A floor robot's squeegee trails from an upright 16 mm pin and swings 10 degrees each way; this piece joins the squeegee's beam to that pin. Measured from the pin's axis, an M8 stop screw stands 80 mm behind. Two M6 rubber buffers stand 58 mm behind and 69 mm to each side. Two M8 hand knobs clamp the beam 153 mm behind and 94 mm to each side. A 38 mm suction pipe rises from the beam 156 mm behind, leaning to the rear. Two centring springs of 10 mm coil and 1.2 mm wire hook on 162 mm to each side, 7 mm behind and 21 mm above the beam, sloping down 26 degrees and 25 degrees forward of sideways. A tip 415 mm out may catch with 450 N, and the beam should then come free to the rear. It is always wet. Quantity: 200 a year.

Everything but the spring hooks lies in one plane, so this is a flat plate with two lips folded up: 4 mm stainless 304, laser-cut, for a place that never dries. The pin is welded into a reamed 16 mm hole.

The knob holes are slots, 10 mm wide and open at the rear edge. Friction under the knobs holds the beam in work, and a caught tip should pull it out instead of bending it. The beam then turns about the far knob, and before the near one has gone the 21 mm to its slot's mouth, the two studs have closed up by 1.2 mm across the slots. Slots 8.6 mm wide would have only 0.6 mm of play between them, and jam after 15 mm; 10 mm gives 2 mm, and lets the near stud out. Until it slips, the stop screw takes 450 × 415/80 = 2.3 kN, or about 73 MPa where its 8 mm bear on the edge of the 8.2 mm hole.

A notch in the rear edge, 56 mm wide at its root and 68 at its mouth, clears the suction pipe. The plate's front corners run out to the springs. Each lip stands square to its spring, with a 5 mm eye and 4 mm of metal beyond it, so the hook, 7.6 mm inside, can close round that edge.

CAD program (OpenSCAD, mm):

```openscad
// Swing plate. The pin's axis stands at x = 0, y = -262, and the rear is toward -y; the plate lies on the beam at z = 54.

$fn = 96;
eps = 0.5;

SIDES = [-1, 1];
LIFT_X = 50;  // half the width of the part in which the pin turns, whose sides the buffers strike
SWING_Y = -262;
SWING = 10;
SWING_PIN_D = 16;
BUFFER_BACK = 58;
BUFFER_D = 20;
BUFFER_SWING = SWING - 2;
SWING_STOP_R = 80;
BUFFER_X = (LIFT_X + BUFFER_D / 2 + BUFFER_BACK * sin(BUFFER_SWING)) / cos(BUFFER_SWING);
BLADE_HEIGHT = 50;
BEAM_THICK = 4;
BEAM_TOP = BLADE_HEIGHT + BEAM_THICK;
STUB_Y = -418;
INNER_KNOB = [94, -415];
SPRING_AT = [82, -306, 118];
SPRING_TOE = 25;
SPRING_SLOPE = 26;
SPRING_LENGTH = 96;
SPRING_LIP = 20;
SPRING_EYE = 5;  // the spring's hook closes round the web between the eye and the lip's end
SPRING_WEB = 4;

// The right lip: its eye, its turn about z, and its fold along the spring's bearing
eye = SPRING_AT + (SPRING_LENGTH + BEAM_THICK / 2)
    * [cos(SPRING_TOE) * cos(SPRING_SLOPE), sin(SPRING_TOE) * cos(SPRING_SLOPE), -sin(SPRING_SLOPE)];
lip_turn = SPRING_TOE - 90;
lip_z = BEAM_TOP + BEAM_THICK / 2;
knee = (lip_z - eye.z) * tan(SPRING_SLOPE);
beyond = SPRING_EYE / 2 + SPRING_WEB;
root = knee - 1.5 * BEAM_THICK;


// A closed outline from its right half.
function mirrored(points) =
    concat(points, [for (i = [len(points) - 1:-1:0]) [-points[i][0], points[i][1], points[i][2]]]);

function unit(v) = v / norm(v);

// The arc of radius r that rounds the corner p between a and b.
function corner(a, p, b, r) =
    let (u = unit(a - p), w = unit(b - p),
         half = acos(u * w) / 2,
         centre = p + unit(u + w) * r / sin(half),
         start = p + u * r / tan(half) - centre,
         from = atan2(start[1], start[0]),
         sweep = sign(cross(p - a, b - p)) * (180 - 2 * half),
         steps = ceil($fn * abs(sweep) / 360))
    [for (i = [0:steps]) centre + r * [cos(from + sweep * i / steps), sin(from + sweep * i / steps)]];

function xy(p) = [p[0], p[1]];

// An outline of [x, y, corner radius] points.
function rounded(points) =
    let (n = len(points))
    [for (i = [0:n - 1])
        each points[i][2] == 0
            ? [xy(points[i])]
            : corner(xy(points[(i + n - 1) % n]), xy(points[i]), xy(points[(i + 1) % n]), points[i][2])];

// An end of the right lip's root, u across from its middle.
function root_end(u) = [
    eye.x + u * cos(lip_turn) - root * sin(lip_turn),
    eye.y + u * sin(lip_turn) + root * cos(lip_turn),
    0
];


module both_sides() {
    children();
    mirror([1, 0, 0]) children();
}

// The lip's folded section, in (y, z); the inside radius is a thickness.
module lip_fold() {
    t = BEAM_THICK;
    mitre = t / 2 * tan((90 - SPRING_SLOPE) / 2);
    end = beyond + eps;
    tip = [end * sin(SPRING_SLOPE), eye.z + end * cos(SPRING_SLOPE)];
    across = t / 2 * [cos(SPRING_SLOPE), -sin(SPRING_SLOPE)];
    outer = tip + across;
    inner = tip - across;
    polygon(rounded([
        [root - eps, BEAM_TOP, 0],
        [knee + mitre, BEAM_TOP, 2 * t],
        [outer[0], outer[1], 0],
        [inner[0], inner[1], 0],
        [knee - mitre, BEAM_TOP + t, t],
        [root - eps, BEAM_TOP + t, 0]
    ]));
}

// The lip as the spring sees it, with the eye at the origin.
module lip_face() {
    r = 6;
    difference() {
        hull() {
            for (s = SIDES)
                translate([s * (SPRING_LIP / 2 - r), beyond - r]) circle(r);
            translate([-SPRING_LIP / 2, -40]) square([SPRING_LIP, 1]);
        }
        circle(d = SPRING_EYE);
    }
}

// A lip square to the right spring, folded up from the plate.
module spring_lip() {
    translate([eye.x, eye.y, 0])
        rotate([0, 0, lip_turn])
            intersection() {
                rotate([90, 0, 90])
                    linear_extrude(SPRING_LIP + 2, center = true) lip_fold();
                translate([0, 0, eye.z])
                    rotate([90 - SPRING_SLOPE, 0, 0])
                        linear_extrude(60, center = true) lip_face();
            }
}

module plan() {
    x = INNER_KNOB[0];
    y = INNER_KNOB[1];
    difference() {
        polygon(rounded(mirrored([
            [28, STUB_Y + 30, 12],
            [34, y - 27, 12],
            [x + 32, y - 18, 12],
            root_end(SPRING_LIP / 2),
            root_end(-SPRING_LIP / 2),
            [28, SWING_Y + 28, 12]
        ])));
        // open slots: the beam pulls out if a tip catches, and their width lets it turn as it goes
        both_sides()
            hull()
                for (s = SIDES)
                    translate([x, y - 15 + s * 15]) circle(d = 10);
        translate([0, SWING_Y]) circle(d = SWING_PIN_D);
        translate([0, SWING_Y - SWING_STOP_R]) circle(d = 8.2);
        for (s = SIDES)
            translate([s * BUFFER_X, SWING_Y - BUFFER_BACK]) circle(d = 6.4);
    }
}

union() {
    translate([0, 0, BEAM_TOP])
        linear_extrude(BEAM_THICK) plan();
    both_sides() spring_lip();
}
```
